A 1U fibre box needs a front that carries twelve evenly spaced LC duplex adapters (body 12.8 high, 9.3 wide, screws 18 mm apart above and below) and withstands a 40 N tug on any one. Measured from the centre line, underside and front face, it fits between ears 434 mm apart and stays within 43.6 high. Tray tabs lie behind it from ±201 outwards, with M3 threads at ±208.5, 9.5 high, and 8.3 mm holes 21.8 high for push fasteners, which snap into a 7 mm hole. The tray's floor is 1.7 above the underside, starting 3.8 back. The lid's tongue, 41.7 high on top and starting 3 back, must be held down. Yearly need: 4,000, painted for indoor use.

Stiffness across 417 mm between fastenings decides the section. I fold 1.2 mm DC01 steel into a shallow channel with 8 mm flanges. A 40 N tug in the middle then gives 40 x 417 / 4 = 4,170 N·mm and roughly 105 MPa at a cut-out; a flat strip would bow some forty times as far.

The flanges also do other work. The top one overlaps the lid's tongue by 5 mm and clears it by 0.7, and the bottom one lies 0.5 under the tray's floor.

The ports spread over 381 mm, a pitch of 34.6, so fingers reach each latch. Cut-outs are 9.8 x 13.25, leaving room for 0.07 of powder on each edge. The panel is 433 wide, 0.5 clear of each ear. It is punched, folded and coated; countersinks 5.6 across stay 0.9 deep, within the sheet.

The model, in FreeCAD:

```python
"""Front panel."""

import FreeCAD as App
import Part
from FreeCAD import Vector

HEIGHT = 43.6
SHEET = 1.21
BEND_R = 0.8
WIDTH = 434
PLAY = 0.5  # between folded pieces: two coats and the brake's scatter
PANEL_W, PANEL_FLANGE = WIDTH - 2 * PLAY, 8
PORTS = 12
PORT_SPAN = 381
PORT_Z = 20
PORT_XS = [PORT_SPAN * (k / (PORTS - 1) - 0.5) for k in range(PORTS)]
CUTOUT, PORT_SCREWS, PORT_SCREW_HOLE = (9.8, 13.25), 18, 2.4
KNOB_X = 208.5
KNOB_Z = HEIGHT / 2
KNOB_HOLE = 7
PANEL_SCREW_Z, SINK_D, SINK_HOLE = 9.5, 5.6, 3.8

BACK = Vector(0, 1, 0)


def bent_block(height, origin, radius):
    """A block as wide as the panel, its two long front edges rounded."""
    block = Part.makeBox(PANEL_W, PANEL_FLANGE, height, origin)
    middle = origin.y + PANEL_FLANGE / 2
    edges = [
        e for e in block.Edges
        if e.BoundBox.XLength > PANEL_W / 2 and e.CenterOfMass.y < middle
    ]
    return block.makeFillet(radius, edges)


def hole(x, z, diameter):
    """A drill through the sheet, from the front."""
    return Part.makeCylinder(diameter / 2, SHEET, Vector(x, 0, z), BACK)


inside = bent_block(HEIGHT - 2 * SHEET, Vector(-PANEL_W / 2, SHEET, SHEET), BEND_R)
panel = bent_block(HEIGHT, Vector(-PANEL_W / 2, 0, 0), BEND_R + SHEET).cut(inside)

cuts = []
for x in PORT_XS:
    corner = Vector(x - CUTOUT[0] / 2, 0, PORT_Z - CUTOUT[1] / 2)
    cuts.append(Part.makeBox(CUTOUT[0], SHEET, CUTOUT[1], corner))
    for side in (-1, 1):
        cuts.append(hole(x, PORT_Z + side * PORT_SCREWS / 2, PORT_SCREW_HOLE))
for x in (-KNOB_X, KNOB_X):
    cuts.append(hole(x, KNOB_Z, KNOB_HOLE))
panel = panel.cut(cuts)

for x in (-KNOB_X, KNOB_X):
    panel = panel.cut(hole(x, PANEL_SCREW_Z, SINK_HOLE))
    # 90 degree countersink
    sink = Part.makeCone(SINK_D / 2, 0, SINK_D / 2, Vector(x, 0, PANEL_SCREW_Z), BACK)
    panel = panel.cut(sink)

result = panel
Part.show(result)
```
